A locker door on a hospital robot has a formed plastic outer skin; this part closes its back and carries the hardware. Datum: the hinge pin's axis at mid-height, with u toward the free edge and v up. The skin's inner faces lie at u 307.5 and v ±179.5, with R6 corners. The hinge barrels have a radius of 5.5 mm. Each of two hinge leaves, inside the door at v ±101.5, takes M4 screws at u 30 and 44. The latch's striker is screwed on from behind with M4 at u 252 and 266, v 160.5, and must be replaceable once the door has been closed up. A foam seal presses on the back with up to 39 N, along a frame from u 12 to 298 and v −176 to 145. Two ribs will be glued between plate and skin. Left and right doors are needed, 400 in all a year; they are wiped daily.

The plate has to stay flat under the seal and hold screws that plastic would let go. I use 2 mm aluminium 5052, laser-cut and powder coated. It weighs under 0.6 kg, which spares the hinges, and with the glued ribs and skin it forms a stiff box.

It spans u 7 to 306.9 and v ±178.9. That leaves 0.6 mm to the skin for glue and tolerance, 1.5 mm to the hinge barrels, and covers the whole seal. The free corners have R5.5 to sit in the skin's R6.

The hinge screws pass through 4.5 mm holes into the leaves. Behind the striker nobody can reach a nut once the door is glued, so its two holes are 5.4 mm for clinch nuts. The plate is flat and the hinge holes are symmetrical, so turning it over makes the other hand. That holds only until the clinch nuts are in: they are pressed in from the skin's side, so 200 plates a year get them from one face and 200 from the other.

CAD program (FreeCAD, mm):

```python
"""Lower door plate. x is u and y is v; z = 0 is the plate's mid-plane, 9 mm behind the hinge pin's axis."""

import FreeCAD as App
import Part
from FreeCAD import Vector

SKIN = 2  # wall of the door's outer skin, and thickness of this plate
DOOR_W = 319.5
DOOR_H = 363
DOOR_GAP = 3
HINGE_IN, HINGE_PITCH = 10, 203  # the pin lies this far inside the door's edge and back
HINGE_Y = DOOR_W + DOOR_GAP / 2 - HINGE_IN
HINGE_SCREW_U = (30, 44)
LATCH_V = 160.5
STRIKER_SCREW_Y = (45, 59)
CLINCH = {4: (5.4, 7.9), 5: (6.4, 8.7)}  # hole and body of the clinch nuts
CLEAR = {3: 3.4, 4: 4.5, 5: 5.5, 6: 6.6, 8: 9, 10: 11}  # clearance holes


def bore(shape, places, d):
    """Round holes in the shape: right through at each place."""
    return shape.cut([Part.makeCylinder(d / 2, 2 * SKIN, Vector(u, v, -SKIN)) for u, v in places])


HINGE_SCREWS = [(u, s * HINGE_PITCH / 2) for s in (1, -1) for u in HINGE_SCREW_U]
STRIKER_SCREWS = [(HINGE_Y - y, LATCH_V) for y in STRIKER_SCREW_Y]
corner = 3

x0, x1, y = 7, DOOR_W - HINGE_IN - SKIN - 0.6, DOOR_H / 2 - SKIN - 0.6
part = Part.makeBox(x1 - x0, 2 * y, SKIN, Vector(x0, -y, -SKIN / 2))
for x, r in ((x0, corner), (x1, 5.5)):
    upright = [
        e for e in part.Edges
        if e.BoundBox.ZLength > SKIN / 2 and abs(e.CenterOfMass.x - x) < 0.01
    ]
    part = part.makeFillet(r, upright)
part = bore(part, HINGE_SCREWS, CLEAR[4])
part = bore(part, STRIKER_SCREWS, CLINCH[4][0])

result = part
Part.show(result)
```
